This cover closes a servo's gear room, holds the upper shaft ends and hangs the servo in a car's plate by four 4.5 mm grommets on 48 x 10 mm. From the centre of the servo's base, it meets the housing at z = 25.4 mm, 40.8 x 20.1 mm outside; a 10 x 2.5 mm bearing sits at x = 10.2 from z = 34.1 and pushes sideways with 238 N, its 6 mm shaft leaves through a ring of 0.8 mm cord, with the horn starting at z = 38.4, and bushes of 5.5 and 3.5 mm at x = -0.8 and -9.8 face down at z = 33.65. A dog on the output gear, radius 5.2 to 8.2 mm, 20° wide and standing from z = 30.9 to 33.8, must be stopped 95° either side of +x against 293 N, clear of a 14.9 mm wheel at x = -0.8, z = 31.4 to 33.4; yearly need is 50,000, used in splashing water. Four 2 mm thread-forming screws come up through the housing at x = ±17.9, y = ±7.55 and end in the cover at z = 31.25; two of 1.7 mm, each with a ring of 0.4 mm cord under its head, go down through the cover into the housing at x = 3.2, y = ±7.8.

Bearing seat, stops and mounting tabs all carry load, so they belong in one PA6-GF30 moulding, drawn straight off its core. The bearing is pressed in 0.03 mm tight, against a shoulder, and shuts the rubber ring into its gland. At 238 N the seat sees 238 / (10 x 2.5) = 9.5 MPa. A 1.2 mm spine ties its boss to those of the two bushes.

Two lugs stop the dog. They reach down to z = 31.2, which gives 2.6 mm of overlap, and their faces lie flat against the dog's flanks. At about 38 MPa they need backing, so side wall, roof and screw struts stand behind them. A 1 mm corner is cut off each to clear the nearby wheel.

The tabs are 2.6 mm thick, each with a central gusset and a rounded root.

CAD program (CadQuery, mm):

```python
"""Top case."""

import math
import cadquery as cq

LENGTH, WIDTH, HEIGHT, CORNER = 40.8, 20.1, 38.4, 0.7
SEAM = 25.4
DRAFT, TOP_DRAFT = 0.6, 1
LEDGE, SHOULDER, RAIL, DECK = 34, 34.3, 34.7, 36.6
DECK_WIDTH, DECK_END_R, DECK_FOOT_X, DECK_START_X = 18.9, 9.8, -20.1, -17.7
RAIL_X, RAIL_WIDTH = 20.1, 0.9
DECK_EDGE, DECK_SWEEP, STEP_EDGE, TAB_ROOT = 0.3, 8, 0.15, 0.4  # blends
BOSS_D, BOSS_TOP, BOSS_STEP_D = 13, 37.7, 11.4
RIBS, RIB_WIDTH, RIB_REACH, RIB_HIGH = 6, 0.8, 9.6, 1
TAB_SPAN, TAB_THICK, TAB_CORNER = 54.4, 2.6, 1.8
MOUNT_X, MOUNT_Y, MOUNT_D, MOUNT_SLOT = 48, 10, 4.5, 2.5  # the standard servo's mounting pattern, 48 x 10
GUSSET_THICK, GUSSET_HIGH = 1, 4.5
LABEL_X, LABEL_LENGTH, LABEL_WIDTH, LABEL_CORNER, LABEL_THICK = -7.5, 11.6, 16, 0.8, 0.15
LABEL_MARGIN = 0.15  # the label lies flush in a recess
CASE_SCREW_X, CASE_SCREW_Y = 17.9, 7.55
CASE_PILOT_D = 1.7
CASE_PILOT_DEEP = 7.3
TOP_SCREW_X, TOP_SCREW_Y = 3.2, 7.8
TOP_CLEAR_D = 1.8
STRUT_THICK, STRUT_PITCH = 1.1, 3.2  # two struts carry each top screw's clamp down to the seam


class Teeth:
    def __init__(self, module, count):
        self.module, self.count = module, count


MOTOR_PINION, FIRST_WHEEL = Teeth(0.3, 10), Teeth(0.3, 50)
THIRD_PINION, OUTPUT_WHEEL = Teeth(0.5, 11), Teeth(0.5, 33)
FIRST_FACE = 1
SECOND_FACE = 1.5
THIRD_FACE = 2
OUTPUT_FACE = 4
THIRD_HUB = 0.2  # the third pinion's stub stands proud of its wheel and takes the thrust, so that the teeth pass clear under the small bush
THIRD_STUB_LENGTH = THIRD_FACE + THIRD_HUB
GEAR_GAP = 0.5
THRUST_PLAY = 0.05
OUTPUT_X = 10.2
CENTRE_X = OUTPUT_X - OUTPUT_WHEEL.module * (OUTPUT_WHEEL.count + THIRD_PINION.count) / 2
MOTOR_X = CENTRE_X - FIRST_WHEEL.module * (FIRST_WHEEL.count + MOTOR_PINION.count) / 2
FLOOR = 23  # of the gear room
FIRST_Z = FLOOR + 0.4
SECOND_Z = FIRST_Z + FIRST_FACE + GEAR_GAP
OUTPUT_Z = SECOND_Z + SECOND_FACE + GEAR_GAP
THIRD_Z = OUTPUT_Z + OUTPUT_FACE + GEAR_GAP
GEAR_TOP = THIRD_Z + THIRD_STUB_LENGTH
CENTRE_BUSH_D = 5.5
SMALL_BUSH_D = 3.5
BUSH_LENGTH = 2
BUSH_PRESS = 0.04
BUSH_PROUD = 0.1
TOP_BUSH_Z = GEAR_TOP + THRUST_PLAY
BEARING_D = 10
BEARING_WIDTH = 2.5
RACE_RELIEF_D = 8.5
TOP_BEARING_Z = GEAR_TOP + GEAR_GAP
RELIEF = 0.2
PLASTIC_PRESS = 0.03
TOP_SEAT_D = BEARING_D - PLASTIC_PRESS
TRAVEL, OVERTRAVEL = 90, 5  # the controller's range each way, and the angle left from there to the stops
STOP_INNER_R = 5.2
STOP_HALF_ANGLE = 10
TOP_GLAND_D = 2.7
TOP_GLAND_DEEP = 0.3
GLAND_D = 7.3
GLAND_TOP = HEIGHT - 0.6
SHAFT_HOLE_D = 6.1
WALL = 1.2
BLEND = 0.4
TOP_WALL = 1.15
TOP_CORNER_R = 1.9
LUG_BACK_X, LUG_CORNER, LUG_Z = TOP_SCREW_X + (STRUT_PITCH - STRUT_THICK) / 2, 1, THIRD_Z - 0.2  # its corner is cut to clear the third wheel
SEAT_LEAD = 0.3
CASE_SCREWS = [(sx * CASE_SCREW_X, sy * CASE_SCREW_Y) for sx in (-1, 1) for sy in (-1, 1)]
TOP_SCREWS = [(TOP_SCREW_X, side * TOP_SCREW_Y) for side in (-1, 1)]


def level(z):
    return cq.Workplane("XY", origin=(0, 0, z))


def ray(radius, degrees):
    angle = math.radians(degrees)
    return radius * math.cos(angle), radius * math.sin(angle)


def oblong(length, width, corner=0, at=(0, 0)):
    plan = cq.Sketch().push([at]).rect(length, width).reset()
    if corner:
        plan = plan.vertices().fillet(corner).reset()
    return plan


def drafted(sketch, start, end, draft=DRAFT):
    """A sketch drawn from one height to another; it narrows on the way by the draft."""
    prism = cq.Workplane("XY").placeSketch(sketch).extrude(abs(end - start), taper=draft)
    if end < start:
        prism = prism.mirror("XY")
    return prism.translate((0, 0, start))


def peg(places, diameter, start, end, draft=DRAFT):
    """Round bosses or core pins, narrowing from start to end."""
    height = abs(end - start)
    foot, along = cq.Vector(0, 0, 0), cq.Vector(0, 0, math.copysign(1, end - start))
    if draft:
        tip = diameter / 2 - height * math.tan(math.radians(draft))
        pin = cq.Solid.makeCone(diameter / 2, tip, height, foot, along)
    else:
        pin = cq.Solid.makeCylinder(diameter / 2, height, foot, along)
    return level(start).pushPoints(places).eachpoint(lambda place: pin.moved(place), True)


def seat(place, diameter, start, end):
    """A round seat without draft, with a lead-in at start."""
    radius = diameter / 2
    return (
        cq.Workplane("XZ", origin=(place[0], place[1], 0))
        .polyline([(0, start), (radius + SEAT_LEAD / 2, start), (radius, start + SEAT_LEAD), (radius, end), (0, end)])
        .close()
        .revolve(360, (0, 0), (0, 1))
    )


def room_outline(plane, inset, corner_r):
    """The inside of the case: a rectangle less the four screw bosses."""
    x, y = LENGTH / 2 - inset, WIDTH / 2 - inset
    sx, sy = CASE_SCREW_X, CASE_SCREW_Y
    pad_x, pad_y = sx - corner_r, sy - corner_r
    mid_x, mid_y = sx - corner_r * math.sqrt(0.5), sy - corner_r * math.sqrt(0.5)
    return (
        plane.moveTo(x, -pad_y)
        .lineTo(x, pad_y)
        .lineTo(sx, pad_y)
        .threePointArc((mid_x, mid_y), (pad_x, sy))
        .lineTo(pad_x, y)
        .lineTo(-pad_x, y)
        .lineTo(-pad_x, sy)
        .threePointArc((-mid_x, mid_y), (-sx, pad_y))
        .lineTo(-x, pad_y)
        .lineTo(-x, -pad_y)
        .lineTo(-sx, -pad_y)
        .threePointArc((-mid_x, -mid_y), (-pad_x, -sy))
        .lineTo(-pad_x, -y)
        .lineTo(pad_x, -y)
        .lineTo(pad_x, -sy)
        .threePointArc((mid_x, -mid_y), (sx, -pad_y))
        .close()
    )


def room(inset, corner_r, start, end, draft=DRAFT):
    """That outline, drawn from one height to another and narrowing by the draft."""
    lean = abs(end - start) * math.tan(math.radians(draft))
    near = room_outline(level(start), inset, corner_r)
    return room_outline(near.workplane(offset=end - start), inset + lean, corner_r + lean).loft(ruled=True)


def raised_deck(inset, start, end):
    """The raised deck over the gears: a sloping end over the motor, a round one about the shaft."""
    slope = (DECK_START_X - DECK_FOOT_X) / (DECK - LEDGE)
    sloping_x = lambda z: DECK_FOOT_X + inset * math.hypot(1, slope) + slope * (z - LEDGE)
    end_r, side_y = DECK_END_R - inset, DECK_WIDTH / 2 - inset
    sweep = 0 if inset else DECK_SWEEP
    # the sides run to side_x, and the round end starts at the join
    reach = math.sqrt((end_r + sweep) ** 2 - (side_y + sweep) ** 2)
    side_x = OUTPUT_X - reach
    join_x = OUTPUT_X - reach * end_r / (end_r + sweep)
    join_y = (side_y + sweep) * end_r / (end_r + sweep)
    mid_x, mid_y = ray(end_r, -45)

    plan = level(start).moveTo(OUTPUT_X - LENGTH, -side_y).lineTo(side_x, -side_y)
    if sweep:
        plan = plan.tangentArcPoint((join_x, -join_y), relative=False)
    plan = plan.threePointArc((OUTPUT_X + mid_x, mid_y), (OUTPUT_X + end_r, 0))
    plan = plan.tangentArcPoint((join_x, join_y), relative=False)
    if sweep:
        plan = plan.tangentArcPoint((side_x, side_y), relative=False)
    deck = plan.lineTo(OUTPUT_X - LENGTH, side_y).close().extrude(end - start, taper=TOP_DRAFT)

    waste = (
        cq.Workplane("XZ")
        .polyline([(sloping_x(start), start), (sloping_x(end), end), (-LENGTH, end), (-LENGTH, start)])
        .close()
        .extrude(WIDTH, both=True)
    )
    return deck.cut(waste)


def top_skin():
    """The outside of the top case, as one solid."""
    skin = drafted(oblong(LENGTH, WIDTH, CORNER), SEAM, LEDGE, TOP_DRAFT)
    skin = skin.union(drafted(oblong(TAB_SPAN, WIDTH, TAB_CORNER), SEAM, SEAM + TAB_THICK, TOP_DRAFT))
    skin = skin.cut(level(SEAM).rarray(MOUNT_X, MOUNT_Y, 2, 2).circle(MOUNT_D / 2).extrude(TAB_THICK))
    skin = skin.cut(level(SEAM).rarray(TAB_SPAN, MOUNT_Y, 2, 2).rect(TAB_SPAN - MOUNT_X, MOUNT_SLOT).extrude(TAB_THICK))

    tab_top, wall_x, toe_x = SEAM + TAB_THICK, LENGTH / 2 - 0.2, TAB_SPAN / 2 - 0.1
    gusset_side = (
        cq.Workplane("XZ")
        .polyline([(-toe_x, tab_top), (toe_x, tab_top), (wall_x, tab_top + GUSSET_HIGH), (-wall_x, tab_top + GUSSET_HIGH)])
        .close()
        .extrude(GUSSET_THICK, both=True)
    )
    gussets = drafted(oblong(2 * toe_x, GUSSET_THICK + 0.1), tab_top, tab_top + GUSSET_HIGH).intersect(gusset_side)
    skin = skin.union(gussets)

    root_x = LENGTH / 2 - TAB_THICK * math.tan(math.radians(TOP_DRAFT)) + TAB_ROOT - 0.01
    root_top, bow = tab_top + TAB_ROOT, TAB_ROOT * math.sqrt(0.5)
    roots = (
        cq.Workplane("XZ")
        .moveTo(-root_x, tab_top)
        .lineTo(root_x, tab_top)
        .threePointArc((root_x - bow, root_top - bow), (root_x - TAB_ROOT, root_top))
        .lineTo(-root_x + TAB_ROOT, root_top)
        .threePointArc((-root_x + bow, root_top - bow), (-root_x, tab_top))
        .close()
        .extrude(WIDTH / 2 - CORNER, both=True)
    )
    skin = skin.union(roots)

    skin = skin.union(raised_deck(0, LEDGE, DECK).edges(">Z").fillet(DECK_EDGE))
    label = oblong(LABEL_LENGTH + 2 * LABEL_MARGIN, LABEL_WIDTH + 2 * LABEL_MARGIN, LABEL_CORNER + LABEL_MARGIN, at=(LABEL_X, 0))
    skin = skin.cut(level(DECK).placeSketch(label).extrude(-LABEL_THICK))

    skin = skin.union(
        level(LEDGE).center((RAIL_X + OUTPUT_X) / 2, 0).rect(RAIL_X - OUTPUT_X, DECK_WIDTH).extrude(SHOULDER - LEDGE)
    )
    rail = (
        cq.Workplane("XZ")
        .polyline([(RAIL_X - RAIL_WIDTH, SHOULDER), (RAIL_X, SHOULDER), (RAIL_X, RAIL), (RAIL_X - RAIL_WIDTH / 3, RAIL)])
        .close()
        .extrude(DECK_WIDTH / 2, both=True)
    )
    skin = skin.union(rail)

    for diameter, foot, top in ((BOSS_D, DECK, BOSS_TOP), (BOSS_STEP_D, BOSS_TOP, HEIGHT)):
        skin = skin.union(peg([(OUTPUT_X, 0)], diameter, foot, top, TOP_DRAFT).edges(">Z").fillet(STEP_EDGE))

    root = BOSS_D / 2 - 0.1
    rib = (
        cq.Workplane("XZ")
        .polyline([(root, DECK), (RIB_REACH, DECK), (root, DECK + RIB_HIGH)])
        .close()
        .extrude(RIB_WIDTH / 2, both=True)
    )
    for i in range(RIBS):
        skin = skin.union(rib.rotate((0, 0, 0), (0, 0, 1), i * 360 / RIBS).translate((OUTPUT_X, 0, 0)))

    return skin.cut(peg(TOP_SCREWS, TOP_GLAND_D, DECK, DECK - TOP_GLAND_DEEP, 0))


def top_hollow():
    """All that the core leaves free in the top case."""
    ceiling, low_ceiling = DECK - WALL, SHOULDER - WALL - 0.2
    hollow = room(TOP_WALL, TOP_CORNER_R, SEAM, low_ceiling)
    upper = raised_deck(WALL, low_ceiling, ceiling).intersect(
        room_outline(level(low_ceiling), TOP_WALL + 0.15, TOP_CORNER_R + 0.15).extrude(ceiling - low_ceiling)
    )
    hollow = hollow.union(upper.edges(">Z").fillet(BLEND))

    # bosses for the bearing and the two bushes, joined in one spine
    hollow = hollow.cut(peg([(OUTPUT_X, 0)], BEARING_D + 2 * WALL, ceiling, TOP_BEARING_Z))
    bushes = ((CENTRE_X, CENTRE_BUSH_D), (MOTOR_X, SMALL_BUSH_D))
    for x, diameter in bushes:
        hollow = hollow.cut(peg([(x, 0)], diameter + 2 * WALL, ceiling, TOP_BUSH_Z + BUSH_PROUD))
    spine = level(TOP_BEARING_Z).center((OUTPUT_X + MOTOR_X) / 2, 0).rect(OUTPUT_X - MOTOR_X, WALL).extrude(ceiling - TOP_BEARING_Z)
    hollow = hollow.cut(spine)

    # the two lugs that end the dog's track: they meet its flank flat, and are backed by side wall, strut and the top screw's pad
    face = TRAVEL + OVERTRAVEL + STOP_HALF_ANGLE
    (near_x, near_y), (far_x, far_y) = ray(STOP_INNER_R, face), ray(WIDTH / 2, face)
    for side in (-1, 1):
        corners = [(OUTPUT_X + near_x, side * near_y), (OUTPUT_X + far_x, side * far_y), (LUG_BACK_X, side * far_y),
                   (LUG_BACK_X, side * (near_y + LUG_CORNER)), (LUG_BACK_X + LUG_CORNER, side * near_y)][::side]
        lug = cq.Sketch().polygon([*corners, corners[0]])
        hollow = hollow.cut(drafted(lug, ceiling, LUG_Z))
        pad = oblong(STRUT_PITCH + STRUT_THICK, far_y - near_y, at=(TOP_SCREW_X, side * (far_y + near_y) / 2))
        hollow = hollow.cut(drafted(pad, ceiling, TOP_BEARING_Z))
    for x, y in TOP_SCREWS:
        for side in (-1, 1):
            strut = oblong(STRUT_THICK, 2, at=(x + side * STRUT_PITCH / 2, y + math.copysign(1, y)))
            hollow = hollow.cut(drafted(strut, ceiling, SEAM))
    for x, diameter in bushes:
        hollow = hollow.union(peg([(x, 0)], diameter - BUSH_PRESS, TOP_BUSH_Z, TOP_BUSH_Z + BUSH_LENGTH, 0))

    # the bearing's outer ring is pressed up to a shoulder, and shuts the shaft seal into its gland
    shoulder = TOP_BEARING_Z + BEARING_WIDTH
    hollow = hollow.union(seat((OUTPUT_X, 0), TOP_SEAT_D, TOP_BEARING_Z, shoulder))
    hollow = hollow.union(peg([(OUTPUT_X, 0)], RACE_RELIEF_D, shoulder, shoulder + RELIEF, 0))
    hollow = hollow.union(seat((OUTPUT_X, 0), GLAND_D, shoulder + RELIEF, GLAND_TOP))
    hollow = hollow.union(peg([(OUTPUT_X, 0)], SHAFT_HOLE_D, GLAND_TOP, HEIGHT, 0))
    hollow = hollow.union(peg(TOP_SCREWS, TOP_CLEAR_D + 0.08, low_ceiling, DECK))
    return hollow.union(peg(CASE_SCREWS, CASE_PILOT_D, SEAM, SEAM + CASE_PILOT_DEEP))


result = top_skin().cut(top_hollow())
```
